- Surrounds a turning reel of welding wire on a robot, keeping hands and sleeves off it and loose turns in.
- Angles are seen along the reel's axis: 0° is forward, 90° is up.
- The reel is 270 across. It lies from 5 to 105 mm outside a flat stand plate of 6 mm stainless steel, and is changed by drawing it straight off its hub.
- The stand offers three places to fix the guard: arms 36 wide at 10° and 100°, which reach a radius of 170, and a post below that spans about -92° to -59°.
- The wire leaves to the rear, between about 170° and 190°.
- A bracket for the wire's conduit is fixed to the guard's outside at 100°.
- The operator's hand passes the open side at every reel change.
- 600 a year, amid spatter.

A full ring would stand in the wire's way, so the guard is an arc of 266°, from -128° round the front to 138°. The 94° gap at the rear lets the wire out with room on both sides, and the arc still crosses all three fixing places on the stand.

Its inside radius is 162, which leaves 27 mm round the reel for a loose turn and for fingers at a reel change. It is 106 wide and so reaches 1 mm past the reel's outer face. That side is fully open, and the reel slides straight off.

I cut a strip of 1.5 mm stainless 304, about 756 long, and roll it. Stainless needs no paint for spatter to burn. The curve makes so thin a sheet stiff enough, and it can be welded to the stand. The free rim is broken by 0.4 on both edges, because that is where the hand passes. The hand passes the arc's two ends too when it leads new wire out through the gap, and sharp edges and square corners in so thin a sheet would cut it there. So the two corners on the open side are rounded to a radius of 5, and the break of 0.4 runs on round them and along the edges of both ends.

The model, in CadQuery:

```python
"""Spool guard. Z = 0 lies on the stand plate's outer face, and -Z points away from the stand. The arc is drawn from 0° to 266°, and is turned by -128° to its place on the stand."""

import cadquery as cq

GUARD_R, GUARD_T, GUARD_W, GUARD_FROM, GUARD_TO = 162, 1.5, 106, -128, 138
GUARD_EDGE = 0.4  # the guard's free rim and its two ends are broken, since the hand passes them at each change of spool
GUARD_CORNER = 5  # the ends' corners on the open side

result = (
    cq.Workplane("XZ")
    .moveTo(GUARD_R, -GUARD_W)
    .rect(GUARD_T, GUARD_W, centered=False)
    .revolve(GUARD_TO - GUARD_FROM, (0, 0, 0), (0, 1, 0))
    .edges("<Z and %LINE")
    .fillet(GUARD_CORNER)
    .edges()
    .filter(lambda e: e.Length() > 2 * GUARD_T and e.Center().z < -1)  # all but the rim on the stand
    .chamfer(GUARD_EDGE)
)
```
